An X-ray detector is driven toward a patient, and its front needs a cover that turns a touch anywhere into pressure on a switching rubber frame. The beam passes through this cover.

Heights count from the front of the detector panel, which measures 380 × 440 mm. The rubber frame's top lies at 10 mm. Outside, the frame is 448 × 508 mm with 54 mm corners; its opening is 404 × 464 mm. The image field, 296 × 382 mm, must see an even thickness. The cover must be able to move at least 25 mm toward the panel before it meets it, and may stand at most 40 mm above it. Take 15 N as a touch. The surface lies close to patients and is disinfected between them. One goes on each system, 150 a year.

A shallow tray that rests on the rubber frame alone passes every touch on to it. Its rim is glued to the frame all round, because the detector looks down on the patient and the tray, about 0.75 kg, then hangs from it. It is thermoformed from ABS with a 3 mm wall, and trimmed at the rim. That suits a large, thin part at 150 a year, and plastic this thin takes little from the beam.

The rim is 440 × 500 mm with 50 mm corners, so it lands on the frame all round, 4 mm inside its outer edge. The tray is 23 mm deep. Its face stands 33 mm above the panel and its inside 30 mm, which is the free movement.

The face is flat and without holes, ribs or screws over the whole image field. The 18 mm edge radius and the 3° of draft, where forming thins the sheet, lie outside the field. They also leave no sharp edge toward the patient. A 15 N touch in the middle bows the sheet by about 6 mm, so it can't reach the panel before the frame is pressed.

The model, in CadQuery:

```python
"""Detector guard. Its rim, z = 0, lies 10 above the panel's front.

SAFETY_EDGE_Z and DETECTOR_FACE count from a base 140 behind that front.
"""

import math
import cadquery as cq

COVER_WALL = 3  # other covers have a gap under their rims; this one's rim touches its frame

CASE = (440, 500)
CASE_CORNER = 50
GUARD_EDGE = 18
SAFETY_EDGE_Z = (108, 150)
DETECTOR_FACE = 173


def tray(size, corner, depth, edge, draft=3, inset=0, skirt=0):
    """A thermoformed cover: its rim lies on z = 0, its walls lean in, its edge is round."""
    grow = skirt * math.tan(math.radians(draft)) - inset
    rim = (
        cq.Sketch()
        .rect(size[0] + 2 * grow, size[1] + 2 * grow)
        .vertices()
        .fillet(corner + grow)
    )
    return (
        cq.Workplane("XY", origin=(0, 0, -skirt))
        .placeSketch(rim)
        .extrude(depth - inset + skirt, taper=draft)
        .faces(">Z")
        .edges()
        .fillet(edge - inset)
    )


guard = (CASE, CASE_CORNER, DETECTOR_FACE - SAFETY_EDGE_Z[1], GUARD_EDGE)

result = tray(*guard).cut(tray(*guard, inset=COVER_WALL, skirt=1))
```
